Joint between a survey drone's leg and its skid. Datum: where the two tubes' axes cross, at right angles.

- Skid: tube of 20 mm, passing through. It has one 3.2 mm hole at its middle, facing the leg, for centring.
- Leg: tube of 25 mm with 1 mm wall. Its end has a notch 3.1 mm wide and 4.5 mm deep on the side toward the aircraft; this must set the skid's heading.
- The leg must come out by hand; the skid stays fixed.
- Rubber pads of 28 mm on the skid's ends touch the ground. At rest, the joint itself must not.
- Hard landing: 235 N upward, up to 29 mm behind the leg's axis, with the leg leaning 22.5°.
- Down to −25 °C, in snow.
- 80 a year.

Two crossing clamps with ears, slits and a key make a shape that would need many set-ups to mill. At 80 a year I sinter it in PA12, with no tool and no machining.

The skid's sleeve is 72 mm long and 26 mm across, so it stays about 1 mm off the ground when the pads touch. The leg's sleeve is 31 mm across and 26 mm deep. Both walls are 2.8 mm.

The bores are 25.4 and 20.4 mm, 0.4 mm over their tubes. Sintering strays by about 0.3 mm either way, and at −25 °C the PA12 shrinks 0.09 mm more than the aluminium leg. With only 0.1 mm of play the leg's bore could end 0.29 mm under its tube, and the leg would not come out by hand, or even go in. With 0.4 mm the tightest bore is still 0.01 mm over the tube in that cold.

The largest bore is 0.7 mm over its tube, and to close on it a clamp loses π × 0.7 mm = 2.2 mm of its girth, so all three slits are 2.5 mm wide. Each clamp also has a cross slit beside its ears, halfway round the sleeve on their side. Without it the clamp would hang on the solid sleeve, and much of its screw's force would go into bending that before the tube is gripped. A rib that comes out too wide is filed to its notch.

The skid is clamped near each end of its sleeve by a tapping screw across a 2.5 mm slit. A third screw, driven down inside the leg's socket, enters the skid's hole and centres it. The leg's clamp has a hole and a brass insert for an M3 hand lever.

A rib 2.9 mm wide at the socket's floor enters the tube's notch and sets the heading.

Across the leg the landing load is 235 × sin 22.5° = 90 N, little for this section. Along the leg it is 235 × cos 22.5° = 217 N, and its offset adds 217 N × 29 mm = 6.3 N m, which presses the tube on the socket's wall with about 3 MPa. At the cross slit only half of the sleeve's ring is left, but even the whole 6.3 N m would bend it at only about 8 MPa.

As the leg leans, the load also twists the joint about the leg, by 90 N × 29 mm = 2.6 N m. The rib alone would not bear this: 217 N on 2.8 mm² of the tube's edge is 78 MPa, and PA12 breaks at about 48. The clamp must hold it, so the lever has to be tight: 300 N in its stud gives 2π × 0.15 × 300 N × 12.5 mm = 3.5 N m of friction, and takes about 9 N on a 20 mm lever.

The part in build123d (millimetres):

```python
"""Tee."""

from build123d import *

CLEAR = {2.2: 2.5, 2.9: 3.2, 3: 3.4, 4: 4.5, 5: 5.5}
PILOT = {2.2: 1.7, 2.9: 2.3}  # for tapping screws in nylon
EAR_HALF, EAR_SEAT, EAR_COUNTERBORE = 6, 3.6, 4.6  # the ears of the nylon clamps
LEG_D = 25
SKID_D = 20
SLEEVE_D = 31
CLAMP_X, CLAMP_EAR, CLAMP_HALF, SLIT = 19, 23.5, 7, 2.5  # the lever clamps, from the tube's axis
PLAY = 0.4  # of the bores over their tubes: sintering strays by 0.3, and the cold takes 0.09
TEE_TOP, TEE_SEAT, TEE_HALF, TEE_D, TEE_CLAMP_Z, TEE_SCREW = 40, 14, 36, 26, 34, (31, 14.5)
LEG_NOTCH = (3.1, 4.5)
UP = (Align.CENTER, Align.CENTER, Align.MIN)
CUT = Mode.SUBTRACT
X, Y, Z = Vector(1, 0, 0), Vector(0, 1, 0), Vector(0, 0, 1)
SIDE = Plane(origin=(0, 0, 0), x_dir=X, z_dir=-Y)  # sketches in x and z


def both(half):
    return -half, half


def block(x, y, z, mode=Mode.ADD):
    """A box between three pairs of limits."""
    with Locations(tuple((a + b) / 2 for a, b in (x, y, z))):
        Box(*(abs(b - a) for a, b in (x, y, z)), mode=mode)


def boss(d, start, way, length, mode=Mode.ADD):
    with Locations(Plane(start, z_dir=way)):
        Cylinder(d / 2, length, align=UP, mode=mode)


def hole(d, start, way, depth, lead=0.0):
    """A hole from start along way, with a lead-in chamfer if one is given."""
    boss(d, start, way, depth, CUT)
    if lead:
        with Locations(Plane(start, z_dir=way)):
            Cone(d / 2 + lead, d / 2, lead, align=UP, mode=CUT)


def outline(corners, plane=Plane.XY):
    """A sketch through (x, y) corners; a third number rounds that corner."""
    with BuildSketch(plane) as sketch:
        Polygon(*[c[:2] for c in corners], align=None)
        for x, y, radius in (c for c in corners if len(c) > 2):
            fillet(sketch.vertices().sort_by_distance((x, y, 0))[0], radius)
    return sketch.sketch


def prism(corners, plane, start, end, mode=Mode.ADD):
    extrude(outline(corners, plane.offset(start)), end - start, dir=plane.z_dir, mode=mode)


def rounded(width, length, radius, plane, start, end, centre=(0, 0), mode=Mode.ADD):
    """A prism on a rectangle with round corners."""
    corners = [(centre[0] + i * width / 2, centre[1] + j * length / 2, radius) for i, j in ((-1, -1), (1, -1), (1, 1), (-1, 1))]
    prism(corners, plane, start, end, mode)


def turned(profile, mode=Mode.ADD):
    """Revolves (diameter, z) corners about z."""
    revolve(outline([(c[0] / 2, *c[1:]) for c in profile], SIDE), Axis.Z, mode=mode)


def ear_holes(middle, way):
    """For a tapping screw that is driven along way across a slit."""
    hole(CLEAR[2.2], middle, -way, EAR_SEAT)
    hole(EAR_COUNTERBORE, Vector(middle) - way * EAR_SEAT, -way, 2 * EAR_HALF)
    hole(PILOT[2.2], middle, way, EAR_HALF)


screw_y, screw_z = TEE_SCREW
with BuildPart() as tee:
    boss(TEE_D, (0, -TEE_HALF, 0), Y, 2 * TEE_HALF)
    turned([(0, 0), (TEE_D - 1, 0), (SLEEVE_D, TEE_SEAT), (SLEEVE_D, TEE_TOP, 1), (0, TEE_TOP)])
    prism([(0, TEE_CLAMP_Z - 6), (CLAMP_EAR + 1, TEE_CLAMP_Z - 6, 5), (CLAMP_EAR + 1, TEE_TOP, 5), (0, TEE_TOP)], SIDE, *both(CLAMP_HALF))
    for side in (-1, 1):
        rounded(9, 18, 4, Plane.YZ, *both(EAR_HALF), (side * screw_y, screw_z - 5))
        block(both(SLIT / 2), (side * 25, side * TEE_HALF), (0, 22), CUT)
        block(both(TEE_D), (side * 23.5, side * (23.5 + SLIT)), (0, 22), CUT)  # this cross slit frees the clamp from the solid sleeve
        ear_holes((0, side * screw_y, screw_z), X)
    hole(SKID_D + PLAY, (0, -TEE_HALF, 0), Y, 2 * TEE_HALF, 0.5)
    hole(LEG_D + PLAY, (0, 0, TEE_TOP), -Z, TEE_TOP - TEE_SEAT, 0.5)
    block((-LEG_D / 2 - 1, 2 - LEG_D / 2), both(LEG_NOTCH[0] / 2 - 0.1), (TEE_SEAT, TEE_SEAT + 2.8))
    hole(PILOT[2.9], (0, 0, TEE_SEAT), -Z, TEE_SEAT)  # this screw enters the skid and keeps it centred
    block((0, CLAMP_EAR + 1), both(SLIT / 2), (TEE_CLAMP_Z - 8, TEE_TOP), CUT)
    block((0, SLEEVE_D), both(SLEEVE_D), (TEE_CLAMP_Z - 9, TEE_CLAMP_Z - 9 + SLIT), CUT)  # the cross slit of the leg's clamp
    hole(CLEAR[3], (CLAMP_X, -CLAMP_HALF, TEE_CLAMP_Z), Y, 2 * CLAMP_HALF)
    hole(4, (CLAMP_X, CLAMP_HALF, TEE_CLAMP_Z), -Y, 4)  # for a heat-set insert

result = tee.part
```
